This part passes the thrust of a vertical ball screw to the slide of a press head. Twelve are needed a year.

Take the slide's flat rear face as datum. The 50 mm screw runs 65 mm behind it. Its nut, with a flange 92 mm square, sits above the part and presses down through a ring load cell, 52 mm bore, 80 outside and 21 high, with 49 kN. When the head hangs, about 1 kN is carried by four shoulder screws, M8, at ±33 mm about the screw in both directions.

A cable chain's sheet bracket lies against the part's back, 113 mm behind the datum, on two M5 screws 28 mm apart, evenly about the screw's axis and 45 mm below the part's top. Two end-of-travel switches with 2 mm range look at its right side from 49.5 mm beside the screw's axis. The slide is 30 mm thick and may be recessed by up to 5 mm. Everything travels in a channel 114 mm wide.

The load hangs 65 mm off the slide, so the joint must take 49 kN of shear and 3.2 kN·m of tilt. Screws alone should not carry that shear. I let the block's front 4 mm into a recess in the slide; the ledge, 96 x 4 mm, bears 49,000 / 384 = 128 MPa, which C45 stands.

Four M12 threads hold it against tilting. About the lower edge, each upper screw sees some 21 kN, well within a class 12.9 screw.

The block is milled from a squared piece, 96 wide, 117 deep and 90 high. Its side lies 1.5 mm from the switches. A 54 mm bore clears the screw, and a seat of 80.2 mm, 5.5 deep, centres the load cell. Four M8 threads take the shoulder screws, and two M5 threads in the back take the chain's bracket. The bore and the seat are both worked from this simple block, so no casting is worthwhile.

The model, in CadQuery:

```python
"""Nut bracket. The datum, the slide's rear face, is y = 330, and y runs to the rear; the screw's axis is x = 0, y = 395. z points up, and the part's top is z = 20."""

import cadquery as cq

SIDES = (1, -1)


def mirrored(*points):
    """The points, and their images in x = 0."""
    return [(s * p[0], *p[1:]) for p in points for s in SIDES]


PITCH = {5: 0.8, 8: 1.25, 12: 1.75}
FEED_Y = 395
CHAIN_ENDS = (-10, 590)
CHAIN_LINK = 30
CHAIN_SCREW_X = 14
SLIDE_Y = (300, 330)
BRACKET_HALF, BRACKET_Z, BRACKET_STEP, BRACKET_BOLTS = 48, (-70, 20), 4, mirrored((28, -52), (28, 0))
RING_CELL, RING_SEAT, FEED_NUT_BOLTS = (52, 80, 21), 5.5, 33  # bore, outside, height


def tapped(body, size, plane, points, depth):
    pitch = PITCH[size]
    drill = round((size - pitch) * 10) / 10
    return (
        body.copyWorkplane(cq.Workplane(plane))
        .pushPoints(points)
        .hole(size, depth)
        .pushPoints(points)
        .hole(drill, depth + 3 * pitch)
    )


CHAIN_SCREWS = mirrored((CHAIN_SCREW_X, CHAIN_ENDS[0] - CHAIN_LINK / 2))


def make_nut_bracket():
    front, rear = SLIDE_Y[1] - BRACKET_STEP, FEED_Y + BRACKET_HALF
    bottom, top = BRACKET_Z
    top_face = cq.Plane(origin=(0, FEED_Y, top), xDir=(1, 0, 0), normal=(0, 0, 1))
    front_face = cq.Plane(origin=(0, front, 0), xDir=(1, 0, 0), normal=(0, -1, 0))
    rear_face = cq.Plane(origin=(0, rear, 0), xDir=(-1, 0, 0), normal=(0, 1, 0))

    bracket = (
        cq.Workplane("XY", origin=(0, front, bottom))
        .box(2 * BRACKET_HALF, rear - front, top - bottom, centered=(True, False, False))
        .copyWorkplane(cq.Workplane(top_face))
        .pushPoints([(0, 0)])
        .cboreHole(RING_CELL[0] + 2, RING_CELL[1] + 0.2, RING_SEAT)
    )
    nut_bolts = mirrored((FEED_NUT_BOLTS, FEED_NUT_BOLTS), (FEED_NUT_BOLTS, -FEED_NUT_BOLTS))
    bracket = tapped(bracket, 8, top_face, nut_bolts, 16)
    bracket = tapped(bracket, 12, front_face, BRACKET_BOLTS, 20)
    bracket = tapped(bracket, 5, rear_face, CHAIN_SCREWS, 12)
    return bracket


result = make_nut_bracket()
```
